Each flank of a cargo drone's body needs a straight frame member that also serves as a cable duct. Positions are from its middle. A clamp for the side arm holds it over ±32 mm, and corner clamps hold it from 91 to 130 mm at both ends; all have 28.6 mm bores. Beyond 130 mm the space must stay free, because leads turn there. Two power leads of 3.4 mm and a signal lead of 2.2 mm enter at the front end. Three more of the same sizes enter from outboard at the middle, and all six leave inboard, between the side clamp and the rear corner clamp. Vibration must not chafe them. The side arm's rotor twists the member by up to 39 N m. Two go into each of 100 drones a year, which fly in rain.

A round tube resists twist best for its weight, and it is a duct already. I take 28.575 mm stock in 7075 with a 1.5 mm wall. If one end took all 39 N m, the shear would be 39,000/(2 x 576 x 1.5) = 23 MPa, which leaves ample room for the higher stress at the holes.

It is sawn to 260 mm, so that it fills both corner clamps and ends where the leads turn. The ends are chamfered by 0.4 mm, and the tube is anodised against rain.

Two 16 mm ports are drilled through one wall each: one outboard at the middle, the other inboard and 72 mm aft, between the clamps. The size suits a stock rubber grommet with a 12 mm bore. Six leads fill 44 of its 113 mm².

The front end, where three leads enter, needs a lining too: vibration would chafe them on its metal edge, which a 0.4 mm chamfer does not make round. Before the leads are laid, I have a nylon ring glued into that end, flush with it, so that the space beyond stays free: 25.3 mm outside, 20 mm in the bore and 5.5 mm long, with its edges rounded by 1.2 mm. The tube's 25.575 mm bore leaves 0.14 mm all round for the glue, and the three leads fill 22 of the ring's 314 mm².

The part in CadQuery (millimetres):

```python
"""Long tube, along z: its rear end is at z = 0 and its middle at z = 130; +x is outboard."""

import cadquery as cq

TUBE_LEAD_IN = 0.4      # a rounded nylon ring, glued into the front end, keeps the leads off its edge
TUBE_D = 28.575
TUBE_WALL = 1.5
FRAME_Y = 154
FRAME_SHORT = 24
LONG_TUBE_L = 2 * (FRAME_Y - FRAME_SHORT)
PORT_D = 16
PORT_Y = 72


def tube(d, wall, length, lead_in=0):
    part = cq.Workplane("XY").circle(d / 2).circle(d / 2 - wall).extrude(length)
    if lead_in:
        part = part.edges("%CIRCLE").chamfer(lead_in)
    return part


LONG_PORTS = [(1, 0), (-1, -PORT_Y)]        # side, and distance from the middle

part = tube(TUBE_D, TUBE_WALL, LONG_TUBE_L, TUBE_LEAD_IN)
for side, z in LONG_PORTS:
    port = (
        cq.Workplane("YZ", origin=(0, 0, LONG_TUBE_L / 2 + z))
        .circle(PORT_D / 2)
        .extrude(side * TUBE_D)
    )
    part = part.cut(port)

result = part
```
